A steered, driven wheel hangs from this pin under a robot's frame. Heights are measured downward from the underside of the frame's bearing plate.

Two taper roller bearings, 25 mm bore and 15 mm wide, sit back to back at -8 to 7 and 23 to 38, with a spacer between their inner rings. A KM5 nut (M25 x 1.5, 7 mm high) sets them from above. A cap closes the greased housing; its inner face is at -17. A lip seal for a 32 mm shaft sits at 42 to 49.

The wheel's knuckle has an 8 mm plate whose top face is at 62, with a 20 mm centre hole and four 9 mm holes on a 44 mm circle.

Worst case: the wheel hits a post, with 2.3 kN at axle height, 256 mm down and 95 mm to the side of the pin. A track rod, 50 mm down, keeps the knuckle from turning, at a lever about the pin of 61 mm with the wheels straight, but only 37 mm with the steering at its stop. The pin must not bend for good, and the knuckle must not shift on it. 100 a year.

At the lower bearing's lower face the blow has a lever of 256 - 38 = 218 mm, so it bends the pin with 500 N m. The track rod's pull, 5.9 kN as worked out below, has a lever of 50 - 38 = 12 mm there and adds up to 70 N m. In a 25 mm section of 1,530 mm³ the 570 N m make about 370 MPa. Plain carbon steel would be close to yielding, so I turn the pin from quenched and tempered 42CrMo4.

The pin steps up toward the load: M25 x 1.5 thread, a ground 25 mm seat for both bearings, a 32 mm collar that stops the lower one and runs in the seal, then a flange 60 mm across and 10 thick. The thread's relief ends under the upper bearing, where little bending is left. The pin's end at -16 clears the cap by 1 mm.

A 19.9 mm pilot centres the knuckle, and four M8 threads clamp it. Two 8 mm dowels stop it shifting. The blow lands 95 mm beside the pin, so the track rod holds against it, at its shortest lever, with 2.3 x 95 / 37 = 5.9 kN. Blow and rod together, 8.2 kN at most, shear the dowels with 82 MPa, which they bear easily. Their holes are reamed through flange and plate together, at 7.98 mm, as separate jigs wouldn't match closely enough. The plate's are then eased to 8.02 mm, so that the knuckle slips onto the dowels, and each pin stays with its knuckle.

The model, in FreeCAD:

```python
"""Kingpin."""

import math
import FreeCAD as App
import Part
from FreeCAD import Vector

BEARING_W = 14
SPACER_L = 12
BEARING_Z = (-2, -2 + BEARING_W + SPACER_L)
COLLAR_Z = BEARING_Z[1] + BEARING_W
HUB_Z = 52
TAPER_ID, TAPER_W, KING_BACK, KING_COLLAR_D = 25, 15, 6, 32
KING_JOURNAL_D, TAPER_Z = TAPER_ID + 0.01, (BEARING_Z[0] - KING_BACK, COLLAR_Z - TAPER_W)  # k6
KING_RELIEF = (22.7, 2.5)
KING_END = -16
KING_FLANGE_D, KING_FLANGE_T, KING_CIRCLE, KING_PILOT = 60, 10, 44, (20, 6)
DOWEL_D = 8
DOWEL_PRESS = DOWEL_D - 0.02
DOWELS = [(KING_CIRCLE / 2, 0), (-KING_CIRCLE / 2, 0)]


def half_section(points):
    """The half section of a round piece, from (radius, z) points."""
    corners = [Vector(r, 0, z) for r, z in points]
    return Part.Face(Part.makePolygon(corners + corners[:1]))


def circle_of_four(d, start=45):
    return [(d / 2 * math.cos(math.radians(start + 90 * k)), d / 2 * math.sin(math.radians(start + 90 * k))) for k in range(4)]


KING_SEAT_Z = TAPER_Z[0] + 1  # the thread's relief ends under the cone


def pivot_profile():
    """From the nut's thread over the bearing seat and the seal's collar to the flange and its pilot."""
    thread, relief, seat, collar = TAPER_ID / 2, KING_RELIEF[0] / 2, KING_JOURNAL_D / 2, KING_COLLAR_D / 2
    face, pilot, flange = HUB_Z + KING_FLANGE_T, (KING_PILOT[0] - 0.1) / 2, KING_FLANGE_D / 2
    return [(thread - 1, KING_END), (thread, KING_END + 1), (thread, KING_SEAT_Z - KING_RELIEF[1]), (relief, KING_SEAT_Z - KING_RELIEF[1]), (relief, KING_SEAT_Z), (seat, KING_SEAT_Z),
            (seat, COLLAR_Z), (collar - 0.5, COLLAR_Z), (collar, COLLAR_Z + 1), (collar, HUB_Z), (flange - 0.5, HUB_Z), (flange, HUB_Z + 0.5), (flange, face - 0.5), (flange - 0.5, face),
            (pilot, face), (pilot, face + KING_PILOT[1] - 0.6), (pilot - 0.6, face + KING_PILOT[1]), (0, face + KING_PILOT[1])]


def flange_hole(d, x, y):
    return Part.makeCylinder(d / 2, KING_FLANGE_T + 2, Vector(x, y, HUB_Z - 1))


tail = [(0, KING_END)]

pin = half_section([*tail, *pivot_profile()]).revolve(Vector(0, 0, 0), Vector(0, 0, 1), 360)
holes = [flange_hole(8, x, y) for x, y in circle_of_four(KING_CIRCLE)]
holes += [flange_hole(DOWEL_PRESS, x, y) for x, y in DOWELS]
pin = pin.cut(holes)

result = pin
Part.show(result)
```
